- Job: main structure of a small racing quadcopter. It joins four motors to the boards, pod and battery.
- Datum: centre of the top face; x across, y aft.
- Motors: on top at (±83.25, ±65.5). Each foot is 27.4 mm across, with M3 threads 3.2 mm deep on crossed 16 and 19 mm diagonals. Three 4 mm cooling holes between these, at 9 mm radius, need air; leads leave inward on the fourth side. A 6 mm clip and shaft project 1.9 mm below.
- Load: 10 N upward at each motor.
- Board stack: M3 on a 30.5 mm square.
- Pod: M3 screws from below at (±14.2, -24.3) and (±14.2, 29.2).
- Below: a 4 mm plate doubles the centre. A 15 × 1.2 mm battery strap passes between the two, centred on y = 2, and turns down at x = ±17.5.
- Heat: 64 °C at the motors.
- 200 a year.

Four motors far from a small centre call for long arms that stay stiff when warm. At 200 a year a mould doesn't pay, so the frame is printed solid in PETG, deck down, with the layers along the arms.

Each arm is 12 × 10 mm. With the motor 72 mm from the centre's edge, 10 N gives 3.6 MPa. The arm flares into a 31 mm pad, thinned to 5 mm on its outer half to save mass.

Counterbores leave 4.6 mm under each screw's washer, so an M3 × 8 reaches 2.9 mm into the motor. A relief 8 mm wide and 2.4 mm deep clears the clip and shaft. A 4.4 mm channel under the pad feeds the cooling holes.

The centre is 54 × 57 mm, with a 38 mm wide tail to y = 34 that carries the rear pod screws. An arch 3 mm high in the underside passes the strap, ramped at its ends so that the strap can be pushed through.

CAD program (FreeCAD, mm):

```python
"""Frame. Its underside is z = 0, so the brief's datum, on the top face, is at z = 10."""

import math
import FreeCAD as App
import Part
from FreeCAD import Vector

M3_CLEAR = 3.4
WASHER_D = 7
PACK_W = 35
PACK_Y = 2
STRAP_W = 15
STRAP_WAY, STRAP_BEVEL, STRAP_RAMP = 3, 2.5, (16, 22, 25.5)  # height of the strap's passage, and where its ramps begin, meet and end
TRACK, WHEELBASE = 166.5, 131  # the blades clear the pod by 3 mm, and each other by 5
ARM_L = math.hypot(TRACK, WHEELBASE) / 2
ARM_ANGLE = math.degrees(math.atan2(WHEELBASE, TRACK))
ARM_W, ARM_FLARE, FRAME_T = 12, 30, 10
PAD_D, PAD_T, PAD_RAMP = 31, 5, 6
RELIEF_D, RELIEF_H = 8, 2.4  # room for the shaft's clip
AIR_CHANNEL_W = 4.4
MOTOR_SEAT = 4.6
CENTRE_W, CENTRE_L, CENTRE_R = 54, 57, 3
TAIL_W, TAIL_Y = 38, 34
CENTRE_WINDOW = 20
PLATE_T = 4
HEADINGS = [180 - ARM_ANGLE, 180 + ARM_ANGLE, -ARM_ANGLE, ARM_ANGLE]
MOTOR_HOLES = [(d / 2 * math.cos(math.radians(a)), d / 2 * math.sin(math.radians(a))) for d, a in ((16, 45), (19, 135), (16, 225), (19, 315))]
BASE_VENT_R, BASE_VENT_D = 9, 4
BASE_VENTS = [(BASE_VENT_R, 0), (0, BASE_VENT_R), (0, -BASE_VENT_R)]
FOOT_X = 14.2
FOOT_YS = (-24.3, 29.2)
STACK = 30.5
STACK_HOLES = [(x * STACK / 2, y * STACK / 2) for x in (-1, 1) for y in (-1, 1)]
FEET = [(x * FOOT_X, y) for x in (-1, 1) for y in FOOT_YS]
Z_AXIS = Vector(0, 0, 1)


def arc_block(outer, thickness, height, angle):
    """A piece of a ring, from the x axis round by that angle."""
    sector = Part.makeCylinder(outer, height, Vector(), Z_AXIS, angle)
    return sector.cut(Part.makeCylinder(outer - thickness, height))


def rounded_block(width, length, y=0):
    """A block as thick as the frame, with rounded corners, centred on (0, y)."""
    block = Part.makeBox(width, length, FRAME_T, Vector(-width / 2, y - length / 2, 0))
    return block.makeFillet(CENTRE_R, [e for e in block.Edges if e.BoundBox.ZLength > FRAME_T / 2])


def arm_body():
    """One arm about its motor's axis; it runs toward -x."""
    seat = FRAME_T - MOTOR_SEAT
    pad_r = PAD_D / 2

    # The flare is an arc tangent to the arm's side and to the pad
    flare_y = ARM_W / 2 + ARM_FLARE
    flare_x = -math.sqrt((pad_r + ARM_FLARE) ** 2 - flare_y ** 2)
    centre = Vector(flare_x, flare_y, 0)
    to_pad = centre * (-1 / (pad_r + ARM_FLARE))
    end = Vector(CENTRE_WINDOW - ARM_L, ARM_W / 2, 0)
    neck = Vector(flare_x, ARM_W / 2, 0)
    middle = centre + (to_pad + Vector(0, -1, 0)).normalize() * ARM_FLARE
    touch = centre + to_pad * ARM_FLARE
    end_2, neck_2, middle_2, touch_2 = [Vector(p.x, -p.y, 0) for p in (end, neck, middle, touch)]
    plan = Part.Wire([
        Part.LineSegment(end_2, neck_2).toShape(),
        Part.Arc(neck_2, middle_2, touch_2).toShape(),
        Part.Arc(touch_2, Vector(pad_r, 0, 0), touch).toShape(),
        Part.Arc(touch, middle, neck).toShape(),
        Part.LineSegment(neck, end).toShape(),
        Part.LineSegment(end, end_2).toShape(),
    ])
    arm = Part.Face(plan).extrude(Vector(0, 0, FRAME_T))

    ramp = [(0, 0), (PAD_D, 0), (PAD_D, FRAME_T - PAD_T), (PAD_RAMP, FRAME_T - PAD_T), (0, 0)]
    under_pad = Part.Face(Part.makePolygon([Vector(x, -PAD_D, z) for x, z in ramp]))
    arm = arm.cut(under_pad.extrude(Vector(0, 2 * PAD_D, 0)))
    arm = arm.cut(Part.makeCylinder(RELIEF_D / 2, RELIEF_H, Vector(0, 0, FRAME_T - RELIEF_H)))
    for x, y in MOTOR_HOLES:
        arm = arm.cut(Part.makeCylinder(M3_CLEAR / 2, FRAME_T, Vector(x, y, 0)))
        arm = arm.cut(Part.makeCylinder(WASHER_D / 2 + 0.2, seat, Vector(x, y, 0)))
    # Air reaches the motor's cooling holes from a channel under the pad, which runs through the counterbores
    channel = arc_block(BASE_VENT_R + AIR_CHANNEL_W / 2, AIR_CHANNEL_W, seat, 270)
    arm = arm.cut(channel.rotated(Vector(), Z_AXIS, -135))
    for x, y in BASE_VENTS:
        arm = arm.cut(Part.makeCylinder(BASE_VENT_D / 2, FRAME_T, Vector(x, y, 0)))
    return arm.removeSplitter()


def strap_passage():
    """An arch through which a strap is pushed from below, over the bottom plate, whose top is z = 0. It flares at the frame's window."""
    (crown, knee, mouth), edge, window = STRAP_RAMP, PACK_W / 2, CENTRE_WINDOW / 2
    half = [(window, STRAP_WAY + 2), (window + 3, STRAP_WAY), (crown, STRAP_WAY), (knee, 0), (mouth, -PLATE_T), (edge, -PLATE_T), (edge, -STRAP_BEVEL), (edge - STRAP_BEVEL, 0)]
    outline = half + [(-x, z) for x, z in half[::-1]] + half[:1]
    reach = STRAP_W / 2 + 1
    profile = Part.Face(Part.makePolygon([Vector(x, PACK_Y - reach, z) for x, z in outline]))
    return profile.extrude(Vector(0, 2 * reach, 0))


frame = rounded_block(CENTRE_W, CENTRE_L).fuse(rounded_block(TAIL_W, TAIL_Y, TAIL_Y / 2)).removeSplitter()
arm = arm_body().translated(Vector(ARM_L, 0, 0))
frame = frame.multiFuse([arm.rotated(Vector(), Z_AXIS, a) for a in HEADINGS]).removeSplitter()
frame = frame.cut(rounded_block(CENTRE_WINDOW, 2 * CENTRE_WINDOW))
for x, y in STACK_HOLES + FEET:
    frame = frame.cut(Part.makeCylinder(M3_CLEAR / 2, FRAME_T, Vector(x, y, 0)))
frame = frame.cut(strap_passage())

result = frame.removeSplitter()
Part.show(result)
```
